The cover closes the front of a 25,000 rpm spindle, holds the front bearings' outer rings and keeps out chips and coolant without touching the turning nut. Behind the nose face, which it must not pass, it enters a 94.1 mm housing recess, which opens at 6 mm, and meets a bearing sleeve's flange at 17 mm; the sleeve's 68 mm bore holds the bearing, whose outer ring starts at 20 mm and is to be nipped by 0.02 mm, and six M4 threads lie behind the flange on 41 mm radius. The nut's flange ends at 5.5 mm, and from it a 52 mm hub and two ribs, 56.4 to 60 and 64.4 to 68 mm in diameter, reach back to 9 mm; sealing air comes from a groove in the recess wall at 12 to 15 mm, and 300 covers are needed a year.

The nut's rim runs at 0.034 m x 2,618 rad/s = 89 m/s, too fast for a rubbing lip, so the cover seals by a labyrinth. Two ribs, 1.8 mm thick, stand between those of the nut and leave five radial gaps of 0.2 mm. Ends stay 0.5 mm apart. The grooves are 2.2 mm wide, enough for a turning tool.

A 2.5 mm radial hole brings sealing air in behind the labyrinth and ahead of the bearings, so it blows outward. An O-ring groove in the 94 mm rim, ahead of that hole, closes the joint with the housing.

The cover seats metal to metal on the sleeve's flange. Its spigot is faced to suit each bearing set, for the 0.02 mm nip. The outer ring lies 3 mm below the flange, so a spigot of exactly 3 mm would only touch it: the nip would be missing by its full 0.02 mm, and there would be nothing to face. The spigot is therefore turned 4 mm long, and the 62 mm recess in its end 2.5 mm deep, so that facing leaves 1.5 mm of it clear of the turning inner ring; after anodising the spigot is faced to the ring's measured depth below the flange plus 0.02 mm, and its edge is broken again. Screw heads sink 4.2 mm, out of the chips' way.

Nothing rubs on it, so aluminium 6061-T6 will do, turned, drilled and anodised against coolant.

The part in FreeCAD (millimetres):

```python
"""Front cover. It closes on the sleeve's flange; its spigot is drawn with 1 mm of stock, and faced to suit, to nip the outer rings by 0.02.

The solid's height 0 is its own front face, 2.5 behind the nose face, and heights rise toward the bearings.
Names that end in _Z are heights from the nose face.
"""

from math import cos, radians, sin

import FreeCAD as App
import Part
from FreeCAD import Vector


def polar(r, angle):
    return r * cos(radians(angle)), r * sin(radians(angle))


def circle_of(r, count, start=0):
    return [polar(r, start + 360 * i / count) for i in range(count)]


HOUSING_Z = 6
CLEAR = {3: 3.4, 4: 4.5, 6: 6.6}
SEAL_DEPTH = 1.2
SEAL_WIDTH = 2
PLAY = 0.1
FRONT_D = 68
FRONT_Z = 20
OUTER_LAND = 62
SLEEVE_Z = 17
COVER_D, COVER_Z, COVER_FACE_D, COVER_SEAL_Z, COVER_SINK, RECESS_D = 94, 2.5, 90, 8.5, 4.2, 94.1
COVER_SCREWS = circle_of(41, 6, 30)
GALLERY_Z = 12
GALLERY_W = 3
AIR_HOLE_D = 2.5
NUT_Z = 1.5
NUT_FLANGE = 4
MAZE_D, MAZE_RIB, MAZE_GAP, MAZE_H, MAZE_END = 52, 1.8, 0.2, 3.5, 0.5
MAZE_STEP, MAZE_GROOVE = 2 * (MAZE_RIB + MAZE_GAP), MAZE_RIB + 2 * MAZE_GAP
NUT_D = MAZE_D + 4 * MAZE_STEP
NUT_GROOVES = [MAZE_D + i * MAZE_STEP + MAZE_GROOVE for i in (0, 2)]  # mean diameters
COVER_GROOVES = [d + MAZE_STEP for d in NUT_GROOVES]


def section(outside, inside):
    """Half section of a round piece from its outside and inside, each as (diameter, height), rising."""
    points = [Vector(d / 2, 0, z) for d, z in [*outside, *reversed(inside)]]
    return Part.Face(Part.makePolygon(points + points[:1]))


def outer(d, z0, z1, c=0.3):
    """A plain diameter with both ends chamfered."""
    return [(d - 2 * c, z0), (d, z0 + c), (d, z1 - c), (d - 2 * c, z1)]


def turned(face):
    return face.revolve(Vector(0, 0, 0), Vector(0, 0, 1), 360)


def groove(d0, d1, z, width):
    return turned(section([(max(d0, d1), z), (max(d0, d1), z + width)], [(min(d0, d1), z), (min(d0, d1), z + width)]))


def pockets(places, d, z0, z1):
    """Flat-bottomed holes between two heights."""
    return [Part.makeCylinder(d / 2, abs(z1 - z0), Vector(x, y, min(z0, z1))) for x, y in places]


SPIGOT_STOCK = 1  # faced off to suit the bearings
COVER_H, COVER_BODY = FRONT_Z + SPIGOT_STOCK - COVER_Z, SLEEVE_Z - COVER_Z
COVER_RIB_H = NUT_Z + NUT_FLANGE + MAZE_END - COVER_Z
COVER_OUT = [(COVER_FACE_D, 0), (COVER_D, HOUSING_Z - COVER_Z - 0.5), (COVER_D, COVER_BODY - 0.5), (COVER_D - 1, COVER_BODY),
             (FRONT_D - PLAY / 2, COVER_BODY), *outer(FRONT_D - PLAY / 2, 0, COVER_H)[2:]]
COVER_IN = [(NUT_D + 2 * MAZE_GAP, 0), (NUT_D + 2 * MAZE_GAP, COVER_RIB_H), (MAZE_D + 2 * MAZE_GAP, COVER_RIB_H),
            (MAZE_D + 2 * MAZE_GAP, COVER_H - SPIGOT_STOCK - 1.5), (OUTER_LAND, COVER_H - SPIGOT_STOCK - 1.5), (OUTER_LAND, COVER_H)]
AIR_HOLE_H = GALLERY_Z + GALLERY_W / 2 - COVER_Z

part = turned(section(COVER_OUT, COVER_IN))
part = part.cut(groove(RECESS_D - 2 * SEAL_DEPTH, RECESS_D, COVER_SEAL_Z - COVER_Z, SEAL_WIDTH))
for d in COVER_GROOVES:
    part = part.cut(groove(d - MAZE_GROOVE, d + MAZE_GROOVE, COVER_RIB_H, MAZE_H))
for hole in pockets(COVER_SCREWS, CLEAR[4], 0, COVER_H) + pockets(COVER_SCREWS, 7.5, 0, COVER_SINK):
    part = part.cut(hole)
part = part.cut(Part.makeCylinder(AIR_HOLE_D / 2, COVER_D, Vector(0, 0, AIR_HOLE_H), Vector(1, 0, 0)))

result = part
Part.show(result)
```
